Top half of a toy quadcopter's body; it steadies the motors and takes a hand's push. Datum: craft centre, floor z = 0, arms along x and y, mm.

1. Lower shell: meets it at z 11; arms end 37 out, 7.2 wide at 22, 10.4 at 30; waist 13.2 from centre. Its 2.7 seats, 17.5 out, go down to z 9.5; 1.2 screws rise through them to z 13.6.
2. Circuit board: z 11 to 11.8, 2.8 holes above those seats, a lamp 23 out on each arm, a 7.8 ring round each motor, a straight edge 12.45 out under the socket.
3. Motors: 6 diameter, 30 out, top z 17.1, with a 2 diameter nose to z 17.5; hold upright, let air pass. Propeller hubs start at z 18.9.
4. Guards: each grips a 7.9 diameter round the motor at z 15.6 and rests at z 14.6, 5.5 outboard, where its 1.2 screw passes down.
5. Charge socket, midway between +x and −y: 7.65 wide overall, top z 15.2, mouth 12.7 out.
6. 50 N down on the crown; 200,000 a year.

A domed shell suits a push on the crown, and ABS moulds it with the motor caps in one shot. Walls are 0.95 mm and the crown stands at z 18.4.

Each motor gets a cap of about 8 mm diameter. Three crush ribs on a 5.9 mm circle grip the 6 mm can, and 0.25 mm stays free under the roof for the motor's length tolerance. The cap ends at z 18.3, 0.6 below the hub. Three windows leave three legs, one behind each rib, and let air past the can.

The screw bosses bear on the board at z 11.8. Their 2.6 mm spigots go on through it to z 9.7, so the same feature locates board and lower shell. The screws get about 2.6 mm of full thread.

A post outboard of each cap carries the guard at z 14.6, with a 1.3 mm hole for its screw. A hood with a notch and a slot covers the socket and admits the plug. The windows, lamp openings, notch and slot lean 3°, so core and cavity form them without slides.

The model, in CadQuery:

```python
"""Upper shell."""

import math
import cadquery as cq

ARM = 30  # centre to motor axis
TAIL = -45  # turns the craft's own frame (X aft, Y to the right) into place
SEAM = 11  # where the shells meet
WALL = 0.95  # near the thinnest that ABS fills
DRAFT = 1.5
SHUT_OFF = 3  # draft of the windows, lamp openings, notch and slot, where the mould's halves shut on each other
LEAD_IN = 0.3
RIM = [(9.3, 9.3, 0), (12, 7.1, 4), (15, 5.3, 10.5), (18.5, 4.1, 17), (22, 3.6, 22), (25, 3.9, 25.3), (28, 4.9, 27.7),
       (30, 5.2, 28.7), (32.3, 4.7, 29.4), (34.5, 3.4, 29.9), (36.3, 1.7, 30.3), (37, 0, 30.5)]
CANOPY = [(0, 7.4), (4, 7.2), (8, 6.6), (13, 5.4), (17.5, 4.3), (23, 3.5), (27, 3.1), (31, 2.9), (37, 2.8)]  # radius, height over the seam
CANOPY_FULL = [(0, 2.1), (12, 2.15), (24, 2.3), (37, 2.5)]  # ridge X, fullness of the section: 2 an ellipse, 5 nearly square
SHELL_SCREW_L = 5
PILOT_D = 0.95
TIP_ROOM = 0.55
SHELL_SCREW_AT, SHELL_SCREW_SEAT = 17.5, 8.6
SPIGOT_D = 2.6
SPIGOT_END = 9.7
GUARD_SCREW_AT = 5.5  # outboard of the motor
BOARD_T = 0.8
BOARD_TOP = SEAM + BOARD_T
BOARD_RING_D = 7.8
BOARD_TAIL = 12.45  # the straight rear edge that carries socket and switch
CAP_D, CAP_TOP, CAP_EDGE, CAP_BORE, CAP_HOLE = 8, 18.3, 0.9, 6.1, 2.4
CAP_WINDOWS = [(0, 98), (138, 34), (-138, 34)]  # bearing from outboard, width in degrees
CAP_WINDOW_FLARE = 0.25  # how far they open out at the board
CAP_ROOF, CAP_ROOF_D = CAP_TOP - WALL, 6.3  # the windows notch the cap's rim as far as this disc
GRIP_BEARINGS = (60, 180, -60)  # on the cap's three legs: ribs grip the motor inside them, and the guard's ribs outside
CAP_RIB_D, CAP_GRIP, CAP_RIB_FROM = 0.7, 5.9, 13.2  # crush ribs, and the circle on their crests
POST_D, POST_HOLE, POST_TOP = 2.85, 1.3, 14.6  # under the guard's lug
BOSS_D = 3.6
TIP_BOSS_AT = ARM + GUARD_SCREW_AT + 0.1
TIP_BOSS_D = 2.8
INSIDE_R = 0.3
LIGHT_AT, LIGHT_D, LIGHT_Z = 23, 1, 14  # the openings have their sizes at this height
SIDE_LIGHT = [(22.4, 2), (24.6, 1.1), (24.6, 2.85)]  # corners of the opening on each side of it
HOOD_FRONT, HOOD_REAR = 6, 13.4
HOOD = [(4.7, 14.9), (3.6, 15.2), (2.9, 16.4)]  # half width and height at the eave, the step and the roof
NOTCH_W, NOTCH_TOP, NOTCH_R = 5.4, 15.45, 0.5
SLOT_FROM, SLOT_W, SLOT_MOUTH = 11.2, 3.2, 4.6
RING_ROOM, TAIL_ROOM_W = 0.2, 11  # round and over the board's rings and tail
WING_ROOM = 0.3  # round and over the socket's wings
SWITCH_AT = 10.2
SOCKET_MOUTH = 12.7
SOCKET_L = 4.2
WING_SPAN, WING_L, WING_H, WING_BACK = 7.65, 2.8, 2, 0.4  # its wings with the solder nails, and how far they lie behind the mouth
SLOPE = math.tan(math.radians(DRAFT))


def polar(radius, degrees):
    return radius * math.cos(math.radians(degrees)), radius * math.sin(math.radians(degrees))


def value_at(table, x):
    """The value at x on a fair curve through the table's rows, level at both ends and without overshoot."""
    rates = [(b[1] - a[1]) / (b[0] - a[0]) for a, b in zip(table, table[1:])]
    slopes = [0, *(2 * p * q / (p + q) if p * q > 0 else 0 for p, q in zip(rates, rates[1:])), 0]
    k = min(max(sum(row[0] <= x for row in table) - 1, 0), len(rates) - 1)
    (x0, a), (x1, b) = table[k : k + 2]
    t = (x - x0) / (x1 - x0)
    return a + (b - a) * t * t * (3 - 2 * t) + (x1 - x0) * t * (1 - t) * ((1 - t) * slopes[k] - t * slopes[k + 1])


def skin_section(row, crown, fullness, way, count=18):
    """Points at even steps from the rim over the shoulder to the ridge; way is 1 above the seam and -1 below."""
    rim, ridge = cq.Vector(row.x, row.y, 0), cq.Vector(row.z, 0, 0)
    power, lean, fine = 2 / value_at(fullness, ridge.x), SLOPE * value_at(crown, rim.Length) / (rim - ridge).Length, []
    for k in range(201):
        turn = math.pi / 4 * (1 - math.cos(math.pi * k / 200))
        out, rise = round(math.cos(turn), 12) ** power, math.sin(turn) ** power
        spot = ridge + (rim - ridge) * (out * (1 - lean * rise))
        fine.append(spot + cq.Vector(0, 0, SEAM + way * rise * value_at(crown, spot.Length)))
    run = [0]
    for a, b in zip(fine, fine[1:]):
        run.append(run[-1] + (b - a).Length)
    points = [fine[0]]
    for k in range(1, count):
        s = run[-1] * k / count
        i = sum(r <= s for r in run) - 1
        points.append(fine[i] + (fine[i + 1] - fine[i]) * ((s - run[i]) / (run[i + 1] - run[i])))
    return [*points, fine[-1]]


def inset(net, wall, way):
    """The sections of half an arm, moved in by the wall. Their borders stay on the seam and on the planes of symmetry."""
    last, top, rows = len(net) - 1, len(net[0]) - 1, []
    for i, row in enumerate(net):
        before = net[i - 1] if i else [cq.Vector(p.y, p.x, p.z) for p in net[1]]
        after = net[i + 1] if i < last else [cq.Vector(p.x, -p.y, p.z) for p in net[-2]]
        rows.append([])
        for j, p in enumerate(row):
            along, across = after[j] - before[j], row[min(j + 1, top)] - row[max(j - 1, 0)]
            if j == top:
                along, across = (cq.Vector(1, 0, 0) if i in (0, last) else along), cq.Vector(0, -1, 0)
            inward = along.cross(across) * way
            rows[-1].append(p + cq.Vector(inward.x, inward.y, inward.z if j else 0).normalized() * wall)
    return rows


def skin(crown, fullness, way, wall=0, stations=56):
    """The X-shaped body on one side of the seam: half an arm is lofted through its sections, mirrored and patterned.
    With a wall, the room inside it."""
    tangents = [cq.Vector(1, -1, 0.5).normalized(), cq.Vector(0, -1, 0.1).normalized()]
    rim = cq.Edge.makeSpline([cq.Vector(*row) for row in RIM], tangents=tangents, scale=False)
    net = [skin_section(rim.positionAt(k / stations), crown, fullness, way) for k in range(stations + 1)]
    half = cq.Face.makeSplineApprox(inset(net, wall, way) if wall else net, tol=0.01, minDeg=3, maxDeg=3)
    faces = [side.rotate(cq.Vector(0, 0, 0), cq.Vector(0, 0, 1), 90 * k)
             for k in range(4) for side in (half, half.mirror("XZ"))]
    edges = [min(face.Edges(), key=lambda edge: abs(edge.Center().z - SEAM)) for face in faces]
    base = cq.Face.makeFromWires(cq.Wire.assembleEdges(edges))
    return cq.Workplane(obj=cq.Solid.makeSolid(cq.Shell.makeShell([*faces, base])).fix())


def turned(part, degrees):
    return part.rotate((0, 0, 0), (0, 0, 1), degrees)


def on_arms(part, radius=0):
    """The part on each of the four arms, moved out by the radius."""
    return cq.Workplane("XY").polarArray(radius, 0, 360, 4).eachpoint(lambda loc: part.val().moved(loc))


def cone(r0, r1, z0, z1):
    """A cone about Z with radius r0 at z0 and r1 at z1."""
    return cq.Workplane(obj=cq.Solid.makeCone(r0, r1, z1 - z0, cq.Vector(0, 0, z0)))


def cylinder(radius, z0, z1):
    return cq.Workplane("XY", origin=(0, 0, z0)).circle(radius).extrude(z1 - z0)


def drafted(corners, z0, z1, draft=DRAFT):
    """A prism on these corners that narrows from z0 to z1 by the draft."""
    return cq.Workplane("XY", origin=(0, 0, z0)).polyline(corners).close().extrude(z1 - z0, taper=draft)


def oblong(x0, x1, width, end_width=None):
    """Corners of a strip along X."""
    return [(x0, -width / 2), (x1, -(end_width or width) / 2), (x1, (end_width or width) / 2), (x0, width / 2)]


def both_sides(corners):
    return corners, [(x, -y) for x, y in reversed(corners)]


def motor_cap():
    return cone(CAP_D / 2 + 0.05, CAP_D / 2 - 0.1, BOARD_TOP, CAP_TOP).edges(">Z").fillet(CAP_EDGE)


def socket_hood():
    side = [(HOOD[0][0] + (HOOD[0][1] - SEAM) * SLOPE, SEAM), *HOOD]
    hood = (
        cq.Workplane("YZ", origin=(HOOD_FRONT, 0, 0))
        .polyline([*side, *((-y, z) for y, z in reversed(side))])
        .close()
        .extrude(HOOD_REAR + 1 - HOOD_FRONT)
        .edges("|X")
        .filter(lambda edge: edge.Center().z > SEAM + 1)
        .fillet(0.6)
    )
    # the rear leans in by the draft
    rear = (
        cq.Workplane("XZ")
        .polyline([(0, 0), (HOOD_REAR + SEAM * SLOPE, 0), (HOOD_REAR - SEAM * SLOPE, 2 * SEAM), (0, 2 * SEAM)])
        .close()
        .extrude(2 * HOOD[0][0], both=True)
    )
    return hood.intersect(rear)


def cap_rib():
    """A crush rib in the motor's bore at bearing 0, with its lead-in at the lower end."""
    foot = CAP_RIB_FROM + 3 * LEAD_IN
    return (
        cylinder(CAP_RIB_D / 2, foot, foot + CAP_ROOF - CAP_RIB_FROM)
        .union(cone(CAP_RIB_D / 8, CAP_RIB_D / 2, CAP_RIB_FROM, foot))
        .translate(((CAP_GRIP + CAP_RIB_D) / 2, 0, 0))
    )


def cap_room():
    """The motor's bore in its cap, the hole for its nose and the three windows, which open downward for the core."""
    room = (
        cq.Workplane("XZ")
        .polyline([(0, SEAM), (CAP_BORE / 2 + 0.1, SEAM), (CAP_BORE / 2, CAP_ROOF), (CAP_HOLE / 2 + 0.05, CAP_ROOF),
                   (CAP_HOLE / 2, CAP_TOP + 0.5), (0, CAP_TOP + 0.5)])
        .close()
        .revolve(360, (0, 0, 0), (0, 1, 0))
        .edges("%CIRCLE")
        .edges(cq.selectors.RadiusNthSelector(-2))
        .fillet(INSIDE_R)
    )
    room = room.union(cone(BOARD_RING_D / 2 + RING_ROOM + 0.02, BOARD_RING_D / 2 + RING_ROOM - 0.05,
                           SEAM, SEAM + BOARD_T + RING_ROOM))
    roof = cone(CAP_ROOF_D / 2, CAP_ROOF_D / 2 + 2 * SLOPE, CAP_ROOF, CAP_ROOF + 2)
    inner, outer = CAP_BORE / 2 - 0.45, CAP_D / 2 + CAP_WINDOW_FLARE
    for bearing, width in CAP_WINDOWS:
        # half widths in degrees, with the flare square to the window's sides
        a, b = (width / 2 + math.degrees(math.asin(CAP_WINDOW_FLARE / r)) for r in (inner, outer))
        window = (
            cq.Workplane("XY", origin=(0, 0, BOARD_TOP))
            .moveTo(*polar(inner, bearing - a))
            .lineTo(*polar(outer, bearing - b))
            .threePointArc(polar(outer, bearing), polar(outer, bearing + b))
            .lineTo(*polar(inner, bearing + a))
            .threePointArc(polar(inner, bearing), polar(inner, bearing - a))
            .close()
            .extrude(CAP_TOP + 0.3 - BOARD_TOP, taper=SHUT_OFF)
        )
        room = room.union(window.cut(roof))
    return room


def light_pins():
    """The three openings over an arm's lamp."""
    root = SEAM + 0.5
    flare = (LIGHT_Z - root) * math.tan(math.radians(SHUT_OFF))
    plan = cq.Workplane("XY", origin=(0, 0, root))
    for corners in both_sides(SIDE_LIGHT):
        plan = plan.polyline(corners).close()
    return (
        plan.offset2D(-0.4)
        .offset2D(0.4 + flare)  # rounds the corners
        .moveTo(LIGHT_AT, 0)
        .circle(LIGHT_D / 2 + flare)
        .extrude(POST_TOP - SEAM, taper=SHUT_OFF)
    )


def screw_boss():
    """Its shoulder bears on the board, and its spigot passes through into the lower shell."""
    return (
        cq.Workplane("XZ")
        .polyline([(0, SPIGOT_END), (SPIGOT_D / 2 - 0.03, SPIGOT_END), (SPIGOT_D / 2, BOARD_TOP), (BOSS_D / 2, BOARD_TOP),
                   (BOSS_D / 2 + 5 * SLOPE, BOARD_TOP + 5), (0, BOARD_TOP + 5)])
        .close()
        .revolve(360, (0, 0, 0), (0, 1, 0))
        .faces("<Z")
        .edges()
        .chamfer(LEAD_IN / 2)
    )


def upper_outside():
    """Canopy, arms and pods, with the motor caps, the guards' posts, the spigots' ends and the hood over the socket."""
    spigot = screw_boss().intersect(cylinder(BOSS_D, 0, SEAM))
    post = cone(POST_D / 2 + 0.04, POST_D / 2, BOARD_TOP, POST_TOP)
    post_hole = cylinder(POST_HOLE / 2, SEAM, POST_TOP).union(
        cone(POST_HOLE / 2, POST_HOLE / 2 + LEAD_IN / 2, POST_TOP - LEAD_IN, POST_TOP)
    )
    return (
        skin(CANOPY, CANOPY_FULL, 1)
        .union(on_arms(spigot, SHELL_SCREW_AT))
        .union(on_arms(motor_cap(), ARM))
        .union(on_arms(post, ARM + GUARD_SCREW_AT))
        .cut(on_arms(post_hole, ARM + GUARD_SCREW_AT))
        .union(turned(socket_hood(), TAIL))
    )


def upper_room():
    """All that the core forms in the upper shell: the room, the motor bores, the openings and the notch, less the bosses and ribs."""
    notch = drafted(oblong(SOCKET_MOUTH - SOCKET_L - 0.5, HOOD_REAR + 1, NOTCH_W), SEAM, NOTCH_TOP, SHUT_OFF)
    notch = notch.faces(">Z").edges().fillet(NOTCH_R)
    slot = drafted(oblong(SLOT_FROM, HOOD_REAR + 0.3, SLOT_W, SLOT_MOUTH), NOTCH_TOP - NOTCH_R, CAP_TOP, SHUT_OFF)
    wing_end = SOCKET_MOUTH - WING_BACK + WING_ROOM
    wings = drafted(oblong(wing_end - WING_L - 2 * WING_ROOM, wing_end, WING_SPAN + 2 * WING_ROOM), SEAM, BOARD_TOP + WING_H + WING_ROOM)
    tail = drafted(oblong(SWITCH_AT, BOARD_TAIL + RING_ROOM, TAIL_ROOM_W), SEAM, BOARD_TOP + RING_ROOM)
    pilot = cylinder(PILOT_D / 2, SPIGOT_END, SHELL_SCREW_SEAT + SHELL_SCREW_L + TIP_ROOM).union(
        cone(PILOT_D / 2 + LEAD_IN / 2, PILOT_D / 2 - LEAD_IN / 2, SPIGOT_END, SPIGOT_END + LEAD_IN)
    )
    tip_boss = cone(TIP_BOSS_D / 2, TIP_BOSS_D / 2 + 4 * SLOPE, SEAM, SEAM + 4)  # roots of the guards' posts
    room = (
        skin(CANOPY, CANOPY_FULL, 1, WALL)
        .cut(on_arms(screw_boss(), SHELL_SCREW_AT))
        .union(on_arms(pilot, SHELL_SCREW_AT))
        .cut(on_arms(tip_boss, TIP_BOSS_AT))
        .union(on_arms(cap_room(), ARM))
    )
    rib = cap_rib()
    for bearing in GRIP_BEARINGS:
        room = room.cut(on_arms(turned(rib, bearing), ARM))
    room = room.union(on_arms(light_pins()))
    for opening in (notch, slot, wings, tail):
        room = room.union(turned(opening, TAIL))
    return room


outside, room = upper_outside(), upper_room()
result = outside.cut(room)
```
